When a wafer pod docks, the load port feels under its base which of four places are filled, and so learns what kind of pod it is. Two places are filled on each pod, and users must be able to change them. That makes 100,000 fillers a year.

All sizes are from the flat underside of the boss at each place.

- Present a flat, closed face 2 mm below the boss, wide enough to cover its hole. The port's feeler pushes it upwards.
- The boss's face is 14.6 mm across. The hole is 10 mm across at the mouth and narrows to 9.7 mm at 11 mm up. There it steps out to 11.4 mm, and it stays open to 18 mm up.
- A groove 4 mm wide and 1.5 mm deep crosses the boss's face, so that a blade can reach in.
- Go in by hand from below, stay in when the pod is jolted, and come out whole for reuse.
- Metal and glue are barred. Washing is in water, drying at 70 °C.

The filler must hold by itself yet come out again, so it is a snap plug, injection moulded in PC, which is tough enough to bend repeatedly.

Its head is 13.6 mm across and 2 mm thick. It overlaps the hole by 1.8 mm all round, so the feeler's push goes straight into the boss and not into the snap.

Two legs, 4.4 mm wide and 2 mm thick, rise through the hole. Their barbs measure 10.7 mm across and must pass 9.7 mm, so each leg bends about 0.5 mm. Over 12 mm of length the strain is 1.5 × 2 × 0.5 / 12² = 1%, which is modest for PC.

Above the step the barbs spring out. Their backs slope at about 45°: a square back would lock, but this one lets the legs fold in when a blade lifts the head from the groove. Longer slopes on the tips guide the plug in.

The part in build123d (millimetres):

```python
"""Info plug. Two legs, whose barbs catch on the step in the base's hole; their backs slope, so that it can be prised out.

The head's lower face is at z = 0, and the underside of the base's boss at z = 2.
"""

from build123d import *

DRAFT = 0.7
PLAY = 0.2
PLUG_D = 10
PLUG_L = 11
LEG_W, LEG_GAP = 4.4, 5.6
UP = (Align.CENTER, Align.CENTER, Align.MIN)
CUT = Mode.SUBTRACT


def pad(plane, w, h, r, length, draft=DRAFT):
    """A block or core with round corners, w by h at the plane, thinning by the draft along its normal."""
    with BuildPart() as part:
        with BuildSketch(plane):
            RectangleRounded(w, h, r)
        extrude(amount=length, taper=draft)
    return part.part


r, step = (PLUG_D - 2 * PLAY) / 2, 2 + PLUG_L
with BuildPart() as part:
    with BuildSketch(Plane.XZ):
        Polygon((0, 0), (r + 2, 0), (r + 2, 2), (r, 2), (r, step), (r + 0.55, step + 0.6), (r + 0.55, step + 1), (r - 0.2, step + 3), (0, step + 3), align=None)
    revolve()
    with Locations((0, 0, 2)):
        add(pad(Plane.XY, LEG_GAP, 2 * PLUG_D, 1, 2 * PLUG_L, -DRAFT), mode=CUT)
        with GridLocations(0, LEG_W + PLUG_D, 1, 2):
            Box(2 * PLUG_D, PLUG_D, 2 * PLUG_L, align=UP, mode=CUT)

result = part.part
```
